A six-pole ring magnet, 28 × 36.6 × 31, has to turn with a motor's shaft at 3,000 rpm and keep its angle, because speed and commutation signals are both read from it. The shaft is 19.97 across behind a shoulder, the datum, and has a flat 1 deep and 10 long centred 41 behind it; the magnet must cover a pick-up core from 7 to 15 and Hall sensors near 28, and has an index notch 2.1 wide and 3 deep in its rear end. Core and sensor board, with bores of 38 and 39, are slid over the finished rotor from behind, and 400 sets are built a year.

The magnet needs iron behind it to close its field, so the hub is steel, and a free-cutting grade suits a part that is all turning and two cross holes. Under the magnet it is 27.9 across, which leaves 0.05 all round for glue and nearly 4 mm of iron over the 20 bore.

The magnet sits from 5 to 36 behind the shoulder and so covers both core and sensors. A 35 collar stops it at 36, and that size still passes the 38 bore of the core.

A 2 mm pin at 34.5 stands in the magnet's notch. An M4 set screw through the collar, at 41, bears on the shaft's flat half a turn away. Together they tie the poles to the shaft's angle, so glue alone never sets the timing. The bore's front edge has a 0.8 chamfer to clear the shoulder's corner.

CAD program (CadQuery, mm):

```python
"""Tacho hub."""

import cadquery as cq

LEAD_IN = 0.5
GLUE = 0.05
TACHO_SEAT_D = 20
MAGNET_PIN = (2, 6)
PIN_ROOM = 0.5
PIN_FIT = 0.01
TACHO_MAGNET, TACHO_MAGNET_START = (28, 36.6, 31), 5
TACHO_HUB_L, TACHO_COLLAR_D, TACHO_SCREW_Z = 46, 35, 41

TACHO_COLLAR_Z = TACHO_MAGNET_START + TACHO_MAGNET[2]
MAGNET_PIN_Z = TACHO_COLLAR_Z - PIN_ROOM - MAGNET_PIN[0] / 2

hub = (
    cq.Workplane("XY")
    .circle(TACHO_MAGNET[0] / 2 - GLUE)
    .extrude(TACHO_COLLAR_Z)
    .faces(">Z")
    .workplane()
    .circle(TACHO_COLLAR_D / 2)
    .extrude(TACHO_HUB_L - TACHO_COLLAR_Z)
    .faces(">Z")
    .workplane()
    .hole(TACHO_SEAT_D)
)

hub = hub.faces(">Z").edges().chamfer(LEAD_IN)
hub = hub.faces("<Z").edges(cq.selectors.RadiusNthSelector(-1)).chamfer(LEAD_IN)
hub = hub.faces("<Z").edges(cq.selectors.RadiusNthSelector(0)).chamfer(0.8)
hub = hub.edges(cq.selectors.RadiusNthSelector(-1)).edges("<Z").chamfer(0.3)

# set screw thread
set_screw = cq.Workplane("YZ", origin=(0, 0, TACHO_SCREW_Z)).circle(4 / 2).extrude(TACHO_COLLAR_D / 2)

# magnet pin
magnet_pin = (
    cq.Workplane("YZ", origin=(0, 0, MAGNET_PIN_Z))
    .circle((MAGNET_PIN[0] - PIN_FIT) / 2)
    .extrude(-TACHO_MAGNET[0] / 2)
)

result = hub.cut(set_screw).cut(magnet_pin)
```
